This is the face at the end of a robot arm to which every gripper is screwed.

- Front: to ISO 9409-1-31.5-4-M5, which means a 40 mm boss, a 20 mm centring recess 6 deep, four M5 threads on a 31.5 circle and a 5 H7 pin hole on the same circle.
- Back: a turning carrier of 58 diameter with a 20 mm boss 3 high, four M3 threads on a 49 circle and a 3 mm dowel on it, 45° from the threads.
- Distance from the carrier's face to the front: 12.
- A small electrical socket sits in the centring recess, held by a rubber grommet for an 8 mm hole in a wall about 3 thick.
- Load: 7 kg of tool and work, and up to 50 N m of bending.
- Tools are changed often, so threads and centring must not wear.
- 60 a year.

Frequent tool changes rule out aluminium threads. C45 with a nickel finish keeps them, the recess and the pin hole in shape.

The piece is turned from both ends, 58 across to match the carrier. The front 4 mm is the 40 mm boss. The step round it is where the M3 screws go in, so they never meet the tool. Their heads are sunk 3.2. At 50 N m the most loaded screw takes about 0.6 kN.

From the back, a recess 3.2 deep fits over the carrier's 3 mm boss without bottoming on it. Between that and the front recess a 2.8 mm web remains, with the 8 mm hole for the grommet.

The M5 threads run through the full 12. The pin hole must agree with the centring recess or the tool jams, so it is held to 0.02 from it. A 3 mm reamed hole clocks the flange on the carrier.

CAD program (CadQuery, mm):

```python
"""Tool flange."""

import cadquery as cq

PILOT = 3
FIT = 0.03
CARRIER_D = 58
TOOL_FLANGE_T = 12
CARRIER_PCD = 49
CARRIER_BOSS = 20
TOOL_BOSS, TOOL_RECESS, TOOL_PCD, TOOL_PIN = 40, 20, 31.5, 5
TOOL_BORE = 8
CLEAR = {3: 3.4}
LEAD_IN = 0.5
TOOL_WEB = TOOL_FLANGE_T - 6 - PILOT - 0.2


def tool_flange():
    """z = 0 is the face that the tool meets."""
    t, boss = TOOL_FLANGE_T, TOOL_BOSS / 2 - 0.01
    body = (
        cq.Workplane("XY", origin=(0, 0, -t))
        .circle(CARRIER_D / 2).extrude(t - 4)
        .faces("<Z").edges().chamfer(0.3)
        .faces(">Z").edges().chamfer(0.5)
        .faces(">Z").workplane().circle(boss).extrude(4)
        .faces(">Z").workplane().circle(TOOL_RECESS / 2).cutBlind(-6)
        .faces(">Z").edges().chamfer(0.5)
    )
    body = (
        body.faces("<Z").workplane().circle(CARRIER_BOSS / 2).cutBlind(-(t - 6 - TOOL_WEB))
        .faces("<Z").edges(cq.selectors.RadiusNthSelector(0)).chamfer(LEAD_IN)
    )
    return (
        body.faces(">Z").workplane()
        .hole(TOOL_BORE)
        .faces(">Z").workplane()
        .polarArray(TOOL_PCD / 2, 45, 360, 4).hole(5)
        .faces(">Z").workplane()
        .pushPoints([(0, TOOL_PCD / 2)]).hole(TOOL_PIN + 0.01)  # 5 H7
        .faces(">Z").workplane(offset=-4)
        .polarArray(CARRIER_PCD / 2, 45, 360, 4).cboreHole(CLEAR[3], 6, 3.2)
        .faces(">Z").workplane(offset=-4)
        .pushPoints([(CARRIER_PCD / 2, 0)]).hole(3 + FIT)
    )


result = tool_flange()
```
